A robot vacuum's left wheel is driven through a gearbox that also swings as its suspension arm. This part is the gearbox's open case. Datum: the axle, at the case's inboard face; x rearward, y up, z outboard, in mm.

- The wheel is inboard, 66 in diameter. Its hub is hollow on this side, 52 across, and free as far as z = -6.4. A bush 10 in diameter and 6 long carries the axle.
- Two 2 mm gear pins stand 18.9 and 35.4 from the axle, on a line 165.5 degrees from x. The motor is on the same line at 48.9: 10 mm spigot, two M2.5 threads 16 apart across the line.
- Gears need the space from z = 2.5 to 13.7, with radii of 15.2 round the axle, and 13.8 and 10.9 round the two pins. A separate cover closes the case at z = 14 and has clearance holes for 2.2 mm screws at (-44, -6), (-58.5, 2) and (19.5, 0).
- The arm turns on a 4 mm pin at (-66, -5.5). The cover carries the outboard bearing; the inboard support is at z = -19.
- A spring pulls rearward with 15 N at (-46.5, 29.5, 8.5).
- Wheel load 33 N, torque 0.68 N m.
- Greased inside, hair outside; 60,000 a year.

Shaft spacing matters most, so one moulding locates the bush, both gear pins, the motor and the pivot. ABS shrinks little and evenly. The grease must be one that doesn't crack it.

The case is a tray 14 mm deep with a 2 mm floor and walls, drawn straight from a two-plate mould. The bush presses into a 14 mm boss inboard, inside the wheel's hub, which keeps the 33 N load close to its bearing. A 1 mm radius strengthens the boss's root.

The pivot boss reaches 18.8 mm inboard. Its bore is true to 4.12 mm only over a 3 mm land near that end, and opens from there in both directions for the mould. With the cover's bearing on the far side, the arm is guided at two widely spaced places.

The spring's eye is a 1.6 mm hole in a lug 4 mm wide and 2 mm thick, on a horn above the case. The lug's net section is 4.8 mm², so 15 N gives about 3 MPa.

The part in build123d (millimetres):

```python
"""Left arm."""

import math
from build123d import *

WALL = 2
DRAFT = 0.6
CORNER = 1
SMALL_PILOT = 1.7
SMALL_BOSS = 5
TIGHT = 0.06
MOTOR_PINION, FIRST_WHEEL = (0.5, 12, 0.25), (0.5, 42, -0.25)
FIRST_PINION, SECOND_WHEEL = (0.5, 12, 0.25), (0.5, 54, -0.25)
SECOND_PINION, OUTPUT_WHEEL = (0.7, 12, 0.25), (0.7, 42, -0.25)
GEAR_PIN = 2
CASE_DEPTH = 14
MOTOR_SEAT = 2.5


def centres(a, b):
    return a[0] * (a[1] + b[1]) / 2


def toward(point, length, angle):
    return point[0] + length * math.cos(math.radians(angle)), point[1] + length * math.sin(math.radians(angle))


def train(*angles):
    """Shafts of the 55:1 train, from the output to the motor."""
    shafts = [(0, 0)]
    for pair, angle in zip(((OUTPUT_WHEEL, SECOND_PINION), (SECOND_WHEEL, FIRST_PINION), (FIRST_WHEEL, MOTOR_PINION)), angles):
        shafts.append(toward(shafts[-1], centres(*pair), angle))
    return shafts


WHEEL_R = 33
ARM_X = 125.5
ARM_ANGLE = 165.5
ARM_PIVOT = (-66, -5.5)
ARM_SHAFTS = train(ARM_ANGLE, ARM_ANGLE, ARM_ANGLE)
ARM_SCREWS = [(-44, -6), (-58.5, 2), (19.5, 0)]
HOUSING_X = (104.3, 145)
WHEEL_SPRING_X, WHEEL_SPRING_Z, SPRING_HOLES, SPRING_HOLE = 134, 62.5, (-46.5, 26.5), 1.6
ADD = Mode.ADD
CUT = Mode.SUBTRACT


def rect(x0, x1, y0, y1, radius=0):
    with BuildSketch() as sketch:
        with Locations(((x0 + x1) / 2, (y0 + y1) / 2)):
            RectangleRounded(abs(x1 - x0), abs(y1 - y0), radius) if radius else Rectangle(abs(x1 - x0), abs(y1 - y0))
    return sketch.sketch


def discs(d, *places):
    with BuildSketch() as sketch:
        with Locations(*(places or [(0, 0)])):
            Circle(d / 2)
    return sketch.sketch


def polygon(*corners):
    """A third number at a corner is its radius."""
    points = [c[:2] for c in corners]
    clockwise = sum(a[0] * b[1] - a[1] * b[0] for a, b in zip(points, points[1:] + points[:1])) < 0
    with BuildSketch() as sketch:
        Polygon(*(points[::-1] if clockwise else points), align=None)
        for corner in (c for c in corners if len(c) > 2):
            fillet(sketch.vertices().sort_by_distance((*corner[:2], 0))[0], corner[2])
    return sketch.sketch


def wrap(*circles, inset=0):
    """The outline that a band takes round circles (centre, radius), listed anticlockwise."""
    circles = [(c, r - inset) for c, r in circles]
    pairs = list(zip(circles, circles[1:] + circles[:1]))
    normals = [math.degrees(math.atan2(b[1] - a[1], b[0] - a[0]) - math.acos((ra - rb) / math.dist(a, b))) for (a, ra), (b, rb) in pairs]
    with BuildSketch() as sketch:
        with BuildLine():
            for k, ((a, ra), (b, rb)) in enumerate(pairs):
                start, end = normals[k - 1], normals[k]
                ThreePointArc(toward(a, ra, start), toward(a, ra, start + (end - start) % 360 / 2), toward(a, ra, end))
                Line(toward(a, ra, end), toward(b, rb, end))
        make_face()
    return sketch.sketch


def prisms(outlines, start, end, draft=None, plane=Plane.XY):
    """Outlines extruded from start to end, narrowing toward end by the draft. Sides up to 3 high go without."""
    draft = (DRAFT if abs(end - start) > 3 else 0) if draft is None else draft
    way, base, solids = plane.z_dir * (end - start), plane.offset(start), []
    for outline in outlines if isinstance(outlines, list) else [outlines]:
        for face in outline.faces():
            solid = Solid.extrude(face.moved(base.location), way)
            if draft:
                sides = [f for f in solid.faces() if abs(f.normal_at().dot(plane.z_dir)) < 0.5]
                solid = solid.draft(sides, Plane(base.origin, z_dir=way), draft)
            solids.append(solid)
    return solids


def pad(outlines, start, end, draft=None, plane=Plane.XY, mode=ADD):
    add(prisms(outlines, start, end, draft, plane), mode=mode)


def pocket(outlines, start, end, draft=None, plane=Plane.XY):
    pad(outlines, start, end, draft, plane, CUT)


def holes(d, places, start, end, plane=Plane.XY):
    pad(discs(d, *places), start, end, 0, plane, CUT)


def seat(d, places, mouth, land, end, plane=Plane.XY):
    """A hole that is true to size from land to end, and opens by 1 degree from land to its mouth."""
    holes(d, places, land, end, plane)
    pocket(discs(d, *places), land, mouth, -1, plane)


def inside_corners(builder, shortest=8):
    """The edges along which two faces meet in a notch of 60 to 130 degrees."""
    sides = {}
    for face in builder.faces():
        for edge in face.edges().filter_by(lambda e: e.length > shortest):
            sides.setdefault(edge, []).append((face.normal_at(edge @ 0.5), edge % 0.5))
    pairs = ((edge, *faces) for edge, faces in sides.items() if len(faces) == 2)
    return ShapeList(edge for edge, (a, along), (b, _) in pairs if 50 < a.get_angle(b) < 120 and a.cross(along).dot(b) > 0)


def blunt(outline, start, end, radius=CORNER, draft=None):
    """A prism with round edges at its far end: a dome, or the room under one."""
    solid, = prisms(outline, start, end, draft)
    return solid.fillet(radius, solid.edges().group_by(Axis.Z)[-1 if end > start else 0])


def turned(*corners, mode=ADD, at=(0, 0)):
    """A profile of (radius, z) corners, revolved about the upright axis through at."""
    section = polygon(*corners).moved(Plane(origin=(*at, 0), x_dir=(1, 0, 0), z_dir=(0, -1, 0)).location)
    revolve(section, Axis((*at, 0), (0, 0, 1)), mode=mode)


def lead_in(d, z, inward, size=0.4):
    """Chamfer at the mouth of a bore on the z axis."""
    turned((0, z), (d / 2 + size, z), (d / 2 - 0.1, z + inward * (size + 0.1)), (0, z + inward * (size + 0.1)), mode=CUT)


def gear_case(circles, shafts, boss, pitch, clear, angle, clamped=MOTOR_SEAT, corner=CORNER):
    """A tray with thrust rings and holes for the gear pins, and the seat of the motor at the last shaft."""
    pad(wrap(*circles), CASE_DEPTH, 0)
    add(blunt(wrap(*circles, inset=WALL), CASE_DEPTH, WALL, corner), mode=CUT)
    pad(discs(4.6, *shafts[1:-1]), WALL, 2.5)
    holes(GEAR_PIN - 0.02, shafts[1:-1], 1, 3)
    holes(boss + 0.1, shafts[-1:], 0, WALL)
    pad(discs(clear + 2.2, *motor_screws(shafts, pitch, angle)), 1, clamped)
    holes(clear, motor_screws(shafts, pitch, angle), 0, clamped)


def motor_screws(shafts, pitch, angle):
    return [toward(shafts[-1], s * pitch / 2, angle + 90) for s in (1, -1)]


ARM_OUTLINE = [(ARM_SCREWS[2], 4.2), ((0, 0), 18.2), (ARM_SHAFTS[3], 13), (ARM_PIVOT, 4.6), ((0, -0.01), 18.2)]
SPRING_EYE = SPRING_HOLES[0], WHEEL_SPRING_Z - WHEEL_R

(x, y), middle = SPRING_EYE, WHEEL_SPRING_X - ARM_X
with BuildPart() as arm:
    gear_case(ARM_OUTLINE, ARM_SHAFTS, 10, 16, 2.8, ARM_ANGLE)
    pad(discs(SMALL_BOSS, *ARM_SCREWS) + discs(8, ARM_PIVOT), WALL, CASE_DEPTH)
    pad(discs(8, ARM_PIVOT), 0, HOUSING_X[0] + 2.4 - ARM_X)
    pad(discs(14), 0, -6)
    fillet(inside_corners(arm).filter_by_position(Axis.Z, -0.1, 0.1).sort_by(SortBy.LENGTH)[-1], CORNER)  # the bush's boss carries the wheel
    pad(discs(9.6), WALL, 2.5)
    pad(rect(x - 7.1, x - 3.5, y - 6.2, y + 3.5), CASE_DEPTH, 0)  # horn for the spring
    pad(rect(x - 5.5, x + 2.5, y - 2, y + 2, 1), middle - 1, middle + 1)
    holes(SPRING_HOLE, [SPRING_EYE], middle - 1, middle + 1)
    seat(10 - TIGHT, [(0, 0)], -6, -3, 0)
    lead_in(10, -6, 1)
    pocket(discs(6.6), 3, 0, 2)
    seat(4.12, [ARM_PIVOT], -20, -15, -12)
    seat(4.12, [ARM_PIVOT], CASE_DEPTH, -12, -13)
    pocket(discs(SMALL_PILOT + 0.05, *ARM_SCREWS), CASE_DEPTH, WALL)

result = arm.part
```
